Design the frame that holds a mower's cutting-height gear above its motor. Datum: the cutter's axis, at the height of four support towers.

- Towers: at (±54, ±44), tops 8.5 mm across, bored for 3.9 mm tapping screws. Their diagonal spacing may differ from the frame's by 0.5 mm, yet the frame must stay centred.
- Guide rods: two, 8 mm, at x ±66, upper ends at 50 mm. Springs round them, 10.1 mm outside, push up with 4 N each at 38.8 mm.
- Gear wheel: 77 mm across, lies on a face at 42 mm, with a 15.3 mm shaft down through it. A 4 mm peg hangs from it at 24 mm radius, ahead of the axis at mid-setting. Turning must stop at 135° each way.
- Detent slider: 12 mm wide, 2.8 mm thick, on a screw at y -50; spring 5.4 mm outside, from y -60 to -74.
- Hanging load: 18 N.
- The whole gear is built on the bench first; 100,000 a year.

I mould the frame in glass-filled nylon, stiff enough to hold the rods and strong round the screws. It is a 3.2 mm plate with a rim 8 mm deep, on four hollow legs.

Two mouldings never shrink quite alike, so each foot has a slot, 10 x 9 mm and 2 deep, that points at the cutter's axis. A tower can sit nearer or further out, but has only about 0.14 to 0.21 mm a side across the slot. Four slots together centre the frame. The screw holes are 4.8 mm to allow for the same scatter.

The rods press into sockets with small crush ribs, so the gear hangs together before it goes in.

An arc-shaped slot, 4.6 mm wide, takes the wheel's peg, and its ends stop the knob. It cuts far round the centre, but the wheel also bears on the plate outside it, so the 18 N doesn't hang on the part inside.

Two low rails beside the detent keep it from cocking.

CAD program (FreeCAD, mm):

```python
"""Bridge: the frame, about the cutter's axis. Heights count from the ground, so the brief's datum, the tops of the towers, lies at z = 142."""

import math
import FreeCAD as App
import Part
from FreeCAD import Vector

WALL = 3.2
SMALL_PILOT = 2.45
SMALL_BOSS = 6.2
PLAY = 0.3  # between moulded faces that run
SEAT_PLAY, CRUSH_RIB = 0.05, 1.6  # a side round a bearing, and the width of the six ribs of its seat
GUIDE_X, GUIDE_D, GUIDE_FOOT_Z, GUIDE_LENGTH = 66, 8, 72, 120
GUIDE_LAND, NYLON_GRIP = 6.5, 0.04  # the straight part of a rod's socket, and how tight, a side, a rod sits in filled nylon
CAM_TURN = 135
BRIDGE_Z, BRIDGE_LEGS, BRIDGE_FOOT_Z = 184, (54, 44), 142
LEG_SLOT, LEG_CLEAR = (10, 9, 2), 4.8  # length, width and depth of the slot in each foot, and its screw's hole, ISO 273 coarse
PEG_R = 24
KNOB_SHAFT_D = 15
DETENT_HALF, DETENT_SCREW_Y, DETENT_SPRING_Y = 6, -50, (-60, -74)
SLIDER_T = 2.8
DETENT_SPRING = (0.6, 5.4, 9, 20, DETENT_SPRING_Y[0] - DETENT_SPRING_Y[1])
SIDES = (-1, 1)


def slope(degrees):
    return math.tan(math.radians(degrees))


def polar(r, degrees):
    return r * math.cos(math.radians(degrees)), r * math.sin(math.radians(degrees))


def ring(r, count, start=0):
    return [polar(r, start + 360 * k / count) for k in range(count)]


def both(*spots):
    """Each spot on the left and on the right."""
    return [(side * s[0], *s[1:]) for s in spots for side in SIDES]


def whole(half):
    """A symmetric outline from its right half."""
    return [*half, *((-c[0], *c[1:]) for c in reversed(half))]


def rect(width, length, r=0, at=(0, 0)):
    return [(at[0] + u * width / 2, at[1] + v * length / 2, r) for u, v in ((1, -1), (1, 1), (-1, 1), (-1, -1))]


def contour(corners, z, grow=0.0):
    """A closed outline at height z through anticlockwise corners (x, y, and a radius if it is round), moved outward by grow."""
    points, turns = [Vector(c[0], c[1], z) for c in corners], []
    for k, corner in enumerate(corners):
        u = (points[k] - points[k - 1]).normalize()
        v = (points[(k + 1) % len(points)] - points[k]).normalize()
        tip = points[k] + (u + v).cross(Vector(0, 0, grow)) * (1 / (1 + u.dot(v)))
        turn = math.atan2(u.cross(v).z, u.dot(v))
        r = max(corner[2] + grow * math.copysign(1, turn), 0.3) if corner[2] else 0
        run = r * math.tan(abs(turn) / 2)
        if r:
            middle = tip + (v - u).normalize() * (r * (1 / math.cos(turn / 2) - 1))
            turns.append((tip - u * run, middle, tip + v * run))
        else:
            turns.append((tip,))
    edges = []
    for turn, after in zip(turns, [*turns[1:], turns[0]]):
        if len(turn) > 1:
            edges.append(Part.Arc(*turn).toShape())
        edges.append(Part.LineSegment(turn[-1], after[0]).toShape())
    return Part.Wire(edges)


def round_piece(*corners):
    """A round piece about the z axis from its half section, as radius and height."""
    points = [Vector(r, 0, z) for r, z in corners]
    return Part.Face(Part.makePolygon([*points, points[0]])).revolve(Vector(0, 0, 0), Vector(0, 0, 1), 360)


def prism(corners, z0, z1, draft=1.0, grow=0.0):
    """An outline drawn from its root at z0 to z1, narrowing by the draft."""
    root = contour(corners, z0, grow)
    if not draft:
        return Part.Face(root).extrude(Vector(0, 0, z1 - z0))
    return Part.makeLoft([root, contour(corners, z1, grow - abs(z1 - z0) * slope(draft))], True, True)


def post(d, z0, z1, draft=1.0, at=(0, 0)):
    """A round boss or pin of diameter d at its root z0, narrowing to z1 by the draft."""
    base, way, length = Vector(at[0], at[1], z0), Vector(0, 0, math.copysign(1, z1 - z0)), abs(z1 - z0)
    if not draft:
        return Part.makeCylinder(d / 2, length, base, way)
    return Part.makeCone(d / 2, d / 2 - length * slope(draft), length, base, way)


def pilot(z0, z1, at, d):
    """The cored hole for a thread-forming screw that enters at z0."""
    return post(d, z0, z1, 0.7, at)


def crush_ribs(bearing, shoulder, way, crush):
    """The ribs that grip a bearing or rod in its moulded seat, from the shoulder to a lead-in short of the mouth."""
    r, end = CRUSH_RIB / 2, shoulder + way * (bearing[2] - 0.2)
    rib = round_piece((0, shoulder), (r, shoulder), (r, end - way), (r - 0.35, end), (0, end))
    return [rib.translated(Vector(*at, 0)) for at in ring(bearing[1] / 2 - crush + r, 6, 15)]


def oval(length, width, z):
    """The outline of a straight slot along x."""
    r = width / 2
    x = length / 2 - r
    return Part.Wire([
        Part.LineSegment(Vector(-x, -r, z), Vector(x, -r, z)).toShape(),
        Part.Arc(Vector(x, -r, z), Vector(x + r, 0, z), Vector(x, r, z)).toShape(),
        Part.LineSegment(Vector(x, r, z), Vector(-x, r, z)).toShape(),
        Part.Arc(Vector(-x, r, z), Vector(-x - r, 0, z), Vector(-x, -r, z)).toShape(),
    ])


def arc_slot(r, width, start, end, z):
    """The outline of a slot round the z axis, its round ends centred at the start and end angles."""
    inner, outer, middle = r - width / 2, r + width / 2, (start + end) / 2

    def spot(radius, degrees, along=0):
        return Vector(*polar(radius, degrees), z) + Vector(*polar(along, degrees + 90), 0)

    return Part.Wire([
        Part.Arc(spot(outer, start), spot(outer, middle), spot(outer, end)).toShape(),
        Part.Arc(spot(outer, end), spot(r, end, width / 2), spot(inner, end)).toShape(),
        Part.Arc(spot(inner, end), spot(inner, middle), spot(inner, start)).toShape(),
        Part.Arc(spot(inner, start), spot(r, start, -width / 2), spot(outer, start)).toShape(),
    ])


TOWERS = [c[:2] for c in rect(2 * BRIDGE_LEGS[0], 2 * BRIDGE_LEGS[1])]
LATCH_GUIDE = rect(SMALL_BOSS - 0.6, 9, 1)

PEG_D = 4

top, under_top, slot, rod_end = BRIDGE_Z, BRIDGE_Z - WALL, PEG_D + 0.6, GUIDE_FOOT_Z + GUIDE_LENGTH
outline = whole([(12, DETENT_SPRING_Y[1] - 7, 4), (20, -59, 10), (69, -57, 10), (GUIDE_X + 14, -8, 20), (GUIDE_X + 14, 8, 20), (69, 57, 10)])
reach, detent, seat = CAM_TURN - math.degrees(0.3 / PEG_R), (0, DETENT_SCREW_Y), GUIDE_D / 2 + SEAT_PLAY
socket = round_piece((0, rod_end), (seat, rod_end), (seat, rod_end - GUIDE_LAND), (seat + 0.15, under_top + 0.5), (seat + 0.5, under_top), (0, under_top))

# the plate and its skirt
bridge = prism(outline, top, top - 8).cut(prism(outline, under_top, top - 8, -1, WALL * slope(1) - 2.2))

pieces = [post(15, top - 1, BRIDGE_FOOT_Z - LEG_SLOT[2], 1, at) for at in TOWERS]
pieces += [post(13.4, top - 1, rod_end + 2.2, 1, at) for at in both((GUIDE_X, 0))]
pieces += [prism(LATCH_GUIDE, top, top + SLIDER_T + PLAY, 0).translated(Vector(*detent, 0)), post(SMALL_BOSS, top - 1, top - 7, 1, detent)]
pieces.append(prism(rect(9, 2.2, 0, (0, DETENT_SPRING_Y[1] - 1.1)), top, top + 4.5, 0.55))
pieces += [prism(rect(2, 19, 0.5, at), top, top + SLIDER_T, 1) for at in both((DETENT_HALF + PLAY / 2 + 1, DETENT_SCREW_Y - 2))]  # rails, so that the detent can't cock
bridge = bridge.multiFuse(pieces).removeSplitter()

for at in TOWERS:
    bridge = bridge.cut(post(10.2, top, BRIDGE_FOOT_Z + WALL, 1, at))
    bridge = bridge.cut(post(LEG_CLEAR, BRIDGE_FOOT_Z, top, 0, at))

# the slots point at the cutter's axis, and centre the bridge on its towers however the two mouldings shrink
narrowing = 2 * LEG_SLOT[2] * slope(3)
leg_slot = Part.makeLoft([
    oval(LEG_SLOT[0], LEG_SLOT[1], BRIDGE_FOOT_Z - LEG_SLOT[2]),
    oval(LEG_SLOT[0] - narrowing, LEG_SLOT[1] - narrowing, BRIDGE_FOOT_Z),
], True, True)
for x, y in TOWERS:
    turned = leg_slot.rotated(Vector(0, 0, 0), Vector(0, 0, 1), math.degrees(math.atan2(y, x)))
    bridge = bridge.cut(turned.translated(Vector(x, y, 0)))

# the rods are pressed in, so that the whole height gear is built on the bench
for rib in crush_ribs((0, GUIDE_D, GUIDE_LAND), rod_end, -1, NYLON_GRIP):
    socket = socket.cut(rib)
for at in both((GUIDE_X, 0)):
    bridge = bridge.cut(socket.translated(Vector(*at, 0)))

bridge = bridge.cut(post(KNOB_SHAFT_D + 0.7, top, under_top, 0))
bridge = bridge.cut(pilot(top + 4, top - 8, detent, SMALL_PILOT))
bridge = bridge.cut(prism(rect(DETENT_SPRING[1] + 0.6, DETENT_SPRING[4] + 1, 0, (0, sum(DETENT_SPRING_Y) / 2 + 0.5)), top, under_top, 0))

# its ends stop the height wheel's peg
peg_slot = Part.Face(arc_slot(PEG_R, slot, 90 - reach, 90 + reach, top)).extrude(Vector(0, 0, -WALL))
bridge = bridge.cut(peg_slot)

result = bridge.removeSplitter()
Part.show(result)
```
